One straight side of a thin plastic sound box hangs on two 8 mm rubber mounts, and this part joins the mounts to the box wall; five a year. With heights counted from the instrument's wire, the mounts' M3 screws pass through at +20 and −17 mm, 4.5 mm out from the wall and parallel to it, while the wall has 2.1 mm locating holes at +10 and −29 mm. Only a strip 6.6 mm wide is free on the wall, between the belly's rounded edge and a band of tape, and the joint carries about 6 N.

A thin plastic wall cannot take screws under load, so the joint is glued and needs length. I saw 65 mm of 8 × 6 mm aluminium flat bar. The 6 mm side lies in the free strip and gives 65 × 6 = 390 mm² of glue, under 0.02 MPa at 6 N.

The 8 mm width matches the rubber mounts and seats a 7 mm washer. Two 3.2 mm holes, 37 mm apart, take the mounts' screws.

Glue alone would let the post creep while it sets. Two M2 threads therefore run right across the bar, opposite the holes in the wall. A 10 mm screw in each comes out 2 mm on the far side, and its tip enters the wall and fixes the position.

Sawing, drilling and tapping in a jig is all the work there is.

The model, in FreeCAD:

```python
"""Long post. The solid's y counts up from its lower end, which lies 35 mm below the wire; the heights in the constants count from the wire."""

import FreeCAD as App
import Part
from FreeCAD import Vector

CLEAR = {2: 2.2, 2.5: 2.7, 3: 3.2}
POST_W = 8
POST_T = 6
POST_LOW = -35
POST_L = 65
LONG_POST_PINS = (-29, 10)
MOUNTS, GATE = [(4.5, 20), (192.5, 21.5)], (4.5, -17)  # the gate is the mount below the wire: one screw opens it

LONG_POST_HOLES = [z - POST_LOW for _, z in (MOUNTS[0], GATE)]

post = Part.makeBox(POST_W, POST_L, POST_T, Vector(-POST_W / 2, 0, 0))
holes = [
    Part.makeCylinder(CLEAR[3] / 2, POST_T + 2, Vector(0, y, -1))
    for y in LONG_POST_HOLES
]
holes += [
    Part.makeCylinder(2 / 2, POST_W + 2, Vector(-POST_W / 2 - 1, z - POST_LOW, POST_T / 2), Vector(1, 0, 0))
    for z in LONG_POST_PINS
]

result = post.cut(holes)
Part.show(result)
```
